Design the thumb button of a dice spinner that looks like a pocket watch. Heights are from the wheel axis.

It slides 8 mm through a collar with a 10.1 mm bore and a flat top, 17.8 across, at height 41.8; that top is its end stop. At rest its lower end bears on a latch at height 26 and pushes it down against 3 to 4 N. The latch has a forked tang, 4 wide and 5.4 thick, up to 35.6. Its two barbs are 5.2 across, with flat undersides at 34.4. The crown must snap on there and come off again for repair.

Number wheels of radius 32 turn in front and behind, 5.3 from the centre plane, and may tilt by half a millimetre. A carrier slot 10.9 wide surrounds the lower stem.

A player may lean on it with 30 N at the end of travel. It should look like a watch crown. 150 a year, indoors, up to 40 °C.

Head down on the bed, this prints in PLA with its socket facing up and the head's cones near 45°.

The stem is 9.7 mm across, 0.2 clear of the bore on each side. The head starts at height 49.8, which gives the 8 mm stroke. Its lower face, 10.6 mm across, meets the collar on 8.1 mm², so 30 N makes 3.7 MPa and never reaches the latch.

Below height 40.8 the stem has flats, 7.8 mm apart. They leave 1.4 mm to each wheel, against 0.45 for a round stem, which a tilting wheel could touch. The flats stay hidden in the collar at rest.

The socket is 4.2 × 5.6 mm and widens at height 34.2, so the barbs snap over a ledge. A 2 mm square cross hole at that height lets tweezers squeeze the prongs with the crown held part way down.

The head is 16.8 mm across, with a belt of 20 facets for the watch look. The visible stem is engraved 0.3 mm deep.

The model, in CadQuery:

```python
"""Crown."""

import cadquery as cq

PLAY = 0.2  # sliding fits, on each side
SNUG = 0.1  # pieces that are pushed into place, on each side
ROOM = 0.6  # between pieces that pass each other
STROKE = 8
LATCH_T = 5.4
LATCH_TOP = 26
TANG_W = 4
TANG_TOP = 35.6
LEDGE = 34.4
PRONG_BARB_H = 0.6
COLLAR_TOP = 41.8
STEM_D = 9.7
STEM_FLATS, FLATS_END = 7.8, 40.8
RELEASE_W = 2
HEAD_D, HEAD_EDGE_D, HEAD_CONE_D, HEAD_END_D = 16.8, 16.2, 15.8, 10.6
HEAD_H, HEAD_CONE_H, FACETS = 9.6, 2.5, 20
HEAD_AT = COLLAR_TOP + STROKE
ENGRAVING_W, ENGRAVING_DEPTH = 0.45, 0.3
ENGRAVING = (  # right half: x, and height above the collar
    ((3.4, 7), (2.5, 7.5), (1.8, 6.6), (2.3, 5.5), (3.6, 4.9)),
    ((0.1, 6.8), (0.5, 6), (1, 5), (2.4, 4.4), (3.3, 3.2), (2.6, 2), (1.3, 2.2), (1, 3.4)),
    ((0.1, 0.5), (1.6, 1.2), (3.4, 1.1)),
)


def stations(rows):
    """Each row's point on a smooth path, and the unit vector along the path there."""
    points = [cq.Vector(row[0], row[1]) for row in rows]
    params = [0.0]
    for start, end in zip(points, points[1:]):
        params.append(params[-1] + (end - start).Length)
    path = cq.Edge.makeSpline(points, parameters=params)
    return [(point, path.tangentAt(param, mode="parameter")) for point, param in zip(points, params)]


def outline(rows):
    """The round-ended outline of a stroke through rows of x, y and width."""
    spokes = [(point, way * (row[2] / 2)) for (point, way), row in zip(stations(rows), rows)]
    left = [point + cq.Vector(-spoke.y, spoke.x) for point, spoke in spokes]
    right = [point + cq.Vector(spoke.y, -spoke.x) for point, spoke in spokes]
    (first, back), (last, ahead) = spokes[0], spokes[-1]
    return (
        cq.Workplane("XZ")
        .moveTo(right[0].x, right[0].y)
        .spline(right[1:], includeCurrent=True)
        .threePointArc(last + ahead, left[-1])
        .spline(left[-2::-1], includeCurrent=True)
        .threePointArc(first - back, right[0])
        .close()
    )


low, high, top = HEAD_AT + HEAD_CONE_H, HEAD_AT + HEAD_H - HEAD_CONE_H, HEAD_AT + HEAD_H

engraving = cq.Workplane("XZ")
for rows in ENGRAVING:
    stroke = outline([(x, COLLAR_TOP + y, ENGRAVING_W) for x, y in rows])
    engraving = engraving.union(stroke.extrude(STEM_D, both=True))
engraving = engraving.mirror("YZ", union=True).cut(
    cq.Workplane("XY").circle(STEM_D / 2 - ENGRAVING_DEPTH).extrude(top, both=True)
)

# Stem, and a head with a faceted belt between two cones
crown = (
    cq.Workplane("XZ")
    .polyline([
        (0, LATCH_TOP), (STEM_D / 2, LATCH_TOP), (STEM_D / 2, HEAD_AT), (HEAD_END_D / 2, HEAD_AT), (HEAD_CONE_D / 2, low),
        (HEAD_CONE_D / 2, high), (HEAD_END_D / 2, top), (0, top),
    ])
    .close()
    .revolve(360, (0, 0), (0, 1))
)
belt = (
    cq.Workplane("XY", origin=(0, 0, low))
    .polygon(FACETS, HEAD_EDGE_D)
    .workplane(offset=(high - low) / 2)
    .polygon(FACETS, HEAD_D)
    .workplane(offset=(high - low) / 2)
    .polygon(FACETS, HEAD_EDGE_D)
    .loft()
)
crown = crown.union(belt).cut(engraving)

# Flats that clear the wheels, and the socket for the tang, which widens at the barbs
flat_y = (HEAD_D + STEM_FLATS) / 4
crown = crown.cut(
    cq.Workplane("XY", origin=(0, 0, LATCH_TOP))
    .pushPoints([(0, -flat_y), (0, flat_y)])
    .rect(HEAD_D, (HEAD_D - STEM_FLATS) / 2)
    .extrude(FLATS_END - LATCH_TOP)
)
for foot, width in ((LATCH_TOP, TANG_W), (LEDGE - PLAY, TANG_W + 2 * PRONG_BARB_H)):
    crown = crown.cut(
        cq.Workplane("XY", origin=(0, 0, foot))
        .rect(width + 2 * SNUG, LATCH_T + 2 * SNUG)
        .extrude(TANG_TOP + ROOM - foot)
    )

# Cross hole through which tweezers squeeze the prongs, with the crown held down
crown = crown.cut(
    cq.Workplane("YZ")
    .center(0, LEDGE - PLAY + RELEASE_W / 2)
    .rect(RELEASE_W, RELEASE_W)
    .extrude(STEM_D, both=True)
)

result = crown
```
